The flight controller of a drone rides inside its nose cover and needs a carrier. Datum: x forward, y across, z up.

The cover offers four M2.5 screws, driven from the front, that meet your piece at x = 143, y = ±23.5, z = 61 and 108. The cover's inner walls are at y = ±29.8 there and widen behind. The controller measures 32 mm along x, 20 mm across and 7 mm high, and weighs 5 g. It is centred at x = 121, y = 0, on four soft pads 7 mm across and 3 mm thick, with its underside at z = 81. A radio receiver, 16 × 11 × 2.5 mm, is taped somewhere close by.

Leads to the nose's front pass over and beside the controller within y = ±14, above z = 84. The controller senses motion, so its seat must not flutter. 100 a year.

The load is a few grams, so the shape follows from stiffness and the leads. A 2 mm upright plate joins the four screws, and a 2 mm deck runs back from it at z = 78, under the pads. The deck overhangs by 37 mm. Two triangular ribs, 1.6 mm thick, hold it from below near its edges, where they leave the controller's sides and the leads above it free.

The upright plate is cut away within y = ±14 from z = 84 to its top edge, so the leads pass straight to the front. The receiver goes under the deck between the ribs, which needs no further bracket.

Behind each screw stands a 7.4 mm boss with a brass insert, since the tray will come out for service and a thread in plain nylon would wear. Powder printing in PA12 gives deck, ribs and bosses as one piece without tooling.

The model, in FreeCAD:

```python
"""Controller tray. Stands in the cover; the flight controller lies on its deck, the receiver under it."""

import FreeCAD as App
import Part
from FreeCAD import Vector

X = Vector(1, 0, 0)
SIDES = (1, -1)
INSERT_HOLE = 6.5
TRAY_SCREWS, TRAY_X, TRAY_T, TRAY_DECK = [(s * 23.5, z) for z in (108, 61) for s in SIDES], 143, 2, (104, 19, 78)
BOSS = {2: 6.4, 2.5: 7.4, 3: 9}


def prism(points, way):
    """A polygon on a plane, extruded along the plane's normal."""
    return Part.Face(Part.makePolygon(points + points[:1])).extrude(way)


def block(xs, ys, zs):
    """A box between two values on each axis."""
    return Part.makeBox(xs[1] - xs[0], ys[1] - ys[0], zs[1] - zs[0], Vector(xs[0], ys[0], zs[0]))


def round_bar(starts, way, d, length):
    """Round bosses or holes, from each start along a direction."""
    return [Part.makeCylinder(d / 2, length, Vector(*start), way) for start in starts]


rear, half, z = TRAY_DECK
back = TRAY_X - TRAY_T
heights, reach = sorted({z for _, z in TRAY_SCREWS}), TRAY_SCREWS[0][0]
starts = [(TRAY_X, y, z) for y, z in TRAY_SCREWS]

tray = block((back, TRAY_X), (-reach, reach), heights)
tray = tray.cut(block((back, TRAY_X), (-14, 14), (z + 6, heights[1])))
parts = [block((rear, back), (-half, half), (z - TRAY_T, z))]
for side in SIDES:
    y = side * (half - 0.8) - 0.8
    corners = [(back, z - 1), (rear + 6, z - 1), (back, heights[0])]
    parts.append(prism([Vector(px, y, pz) for px, pz in corners], Vector(0, 1.6, 0)))
parts += round_bar(starts, -X, BOSS[2.5], INSERT_HOLE)
tray = tray.multiFuse(parts).removeSplitter()
tray = tray.cut(round_bar(starts, -X, 3.5, INSERT_HOLE)).removeSplitter()

result = tray
Part.show(result)
```
